In a trochoid oil pump this rotor sits on the shaft and drives a ring around it at four fifths of its own speed. The ring has five inward lobes of 15 mm radius, centred on a 36 mm radius, and its axis lies 4 mm from the shaft's. Both turn in a chamber 28 mm deep. The shaft is 19.97 mm across, and its 6 mm wide key reaches 12.5 mm from the axis. At worst the rotor passes 9 Nm under 16.5 bar at 1,800 rpm, in oil at up to 80 °C. It must float along the shaft and leak little past its tips and ends. 1,500 are made a year.

Four fifths of the speed against five lobes means four lobes here. Their outline is the path of the ring's lobe centres, set inward by the 15 mm lobe radius and a further 0.08 mm of tip play. It measures 49.8 mm over opposite tips.

The width is 27.94 mm, which leaves 0.06 mm of end play. The bore is 20 mm, so the rotor slides on the shaft. I put the keyway under a lobe, where 12 mm of metal stands above it; under a hollow there would be only 4 mm. At 9 Nm the key pushes with about 900 N.

Bore and lobes are cut from 42CrMo4 bar in one set-up, so they share an axis. After broaching, the rotor is nitrided for wear, and its bore and faces are ground, the bore with the rotor centred by its lobes, to keep that shared axis. At 1,500 a year, dies for pressing it from powder don't pay.

The part in CadQuery (millimetres):

```python
"""Inner rotor."""

from math import cos, radians, sin
import cadquery as cq

EDGE = 0.5
LOBES = 4
OFFSET = 4
POCKET_H = 28
LOBE_R = 15
LOBE_CIRCLE_R = 36
TIP_PLAY = 0.08
END_PLAY = 0.06
ROTOR_W = POCKET_H - END_PLAY
SHAFT_D = 20
ROTOR_KEY = (6, 22, 3.5, POCKET_H / 2)  # DIN 6885: width, length, depth in the shaft, middle
HUB_KEYWAY = 12.8
HUB_KEYWAY_W = ROTOR_KEY[0] + 0.04


def trochoid(t):
    """A point of the inner rotor: the path of a lobe's centre, less the lobe's radius and the tip play."""
    n = LOBES + 1
    slow, fast = cq.Vector(cos(t), sin(t)), cq.Vector(cos(n * t), sin(n * t))
    normal = (slow * LOBE_CIRCLE_R + fast * n * OFFSET).normalized()
    return slow * LOBE_CIRCLE_R + fast * OFFSET - normal * (LOBE_R + TIP_PLAY)


keyway = cq.Workplane("XY").box(HUB_KEYWAY, HUB_KEYWAY_W, ROTOR_W, centered=(False, True, False))

result = (
    cq.Workplane("XY")
    .spline([trochoid(radians(a)) for a in range(0, 360, 2)], periodic=True, makeWire=True)
    .extrude(ROTOR_W)
    .cut(cq.Workplane("XY").circle(SHAFT_D / 2).extrude(ROTOR_W))
    .edges("%CIRCLE")
    .chamfer(EDGE)
    .cut(keyway)
)
```
